- Joins the two main wheels of a preschool toy so that they turn together.
- Datum: middle of the toy, y along the axle; mm.
- Bearing: a plastic channel 3.3 wide, out to |y| 11.
- Wheels: polypropylene hubs from |y| 14.9 to a closed floor at |y| 29.1. The bore is 2.98, opened to 3.6 at its mouth. A bead inside narrows it to 2.7 between |y| 26.3 and 27.5.
- Outer wheel face at |y| 32.6.
- Loads: 67 N pull on a wheel, outward or across at its outer face; 0.34 N m twist; a 910 mm drop of the 280 g toy.
- Wet mouths and damp cloths.
- Needed: 150,000 a year.

The pull across decides the material. It acts about 22 mm outside the channel: 67 N × 22 mm = 1.47 N m, which is 560 MPa in a 3 mm wire. The hubs and the channel leave no room for a thicker one. 23MnB4 hardened to 34 HRC has a strength of about 1,050 MPa, which leaves something for the drop.

The axle is 58.2 mm long and ends on the hub floors, so pressing the wheels home also sets their spacing. A groove near each end, 1.4 mm wide and 2.5 mm in diameter, takes the hub's bead against the outward pull. Chamfers of 0.3 mm start the ends in the bores.

At this volume it is made from coil on heading equipment: cut, pointed and rolled, with no turning. A straight knurl rolled under each hub, from |y| 20 to 26, carries the twist: plain wire, with its 0.02 mm of press, would hold only about 0.15 N m of the 0.34 when new, and less as the polypropylene creeps. The knurl has 24 crests, 3.2 mm across, which stand 0.11 mm into the bore. On their flanks, 24 × 6 mm × 0.11 mm = 16 mm², the twist presses with about 14 MPa, under half of polypropylene's strength of some 30 MPa. Nickel plating keeps off rust.

The part in CadQuery (millimetres):

```python
"""Main axle, drawn along z, which is the brief's y."""

import math

import cadquery as cq

LEFT = -1
RIGHT = 1
WALL = 2.0
AXLE_D = 3
AXLE_CHAMFER = 0.3
WHEEL_OUT = 32.6
WHEEL_DIMPLE_DEPTH = 1.5
AXLE_HALF = WHEEL_OUT - WHEEL_DIMPLE_DEPTH - WALL  # the wheels are pressed home on its ends
GROOVE_Y = AXLE_HALF - 2.2
GROOVE_WIDTH = 1.4
GROOVE_D = 2.5
KNURL_Y = 23  # its middle
KNURL_LENGTH = 6
KNURL_D = 3.2  # over the crests
KNURL_CRESTS = 24

axle = (
    cq.Workplane("XY")
    .cylinder(2 * AXLE_HALF, AXLE_D / 2)
    .edges("%CIRCLE")
    .chamfer(AXLE_CHAMFER)
)

for s in (LEFT, RIGHT):
    groove = (
        cq.Workplane("XY")
        .workplane(offset=s * GROOVE_Y - GROOVE_WIDTH / 2)
        .circle(AXLE_D)
        .circle(GROOVE_D / 2)
        .extrude(GROOVE_WIDTH)
    )
    axle = axle.cut(groove)

# the knurls, whose crests are the corners of turned squares
half_step = math.pi / KNURL_CRESTS
crest_r = KNURL_D / 2
root_r = crest_r * math.cos(math.pi / 4) / math.cos(math.pi / 4 - half_step)
knurl_points = [
    (r * math.cos(i * half_step), r * math.sin(i * half_step))
    for i in range(2 * KNURL_CRESTS)
    for r in [root_r if i % 2 else crest_r]
]

for s in (LEFT, RIGHT):
    knurl_plane = cq.Workplane("XY").workplane(offset=s * KNURL_Y - KNURL_LENGTH / 2)
    axle = axle.cut(knurl_plane.circle(AXLE_D).extrude(KNURL_LENGTH))
    axle = axle.union(knurl_plane.polyline(knurl_points).close().extrude(KNURL_LENGTH))

result = axle
```
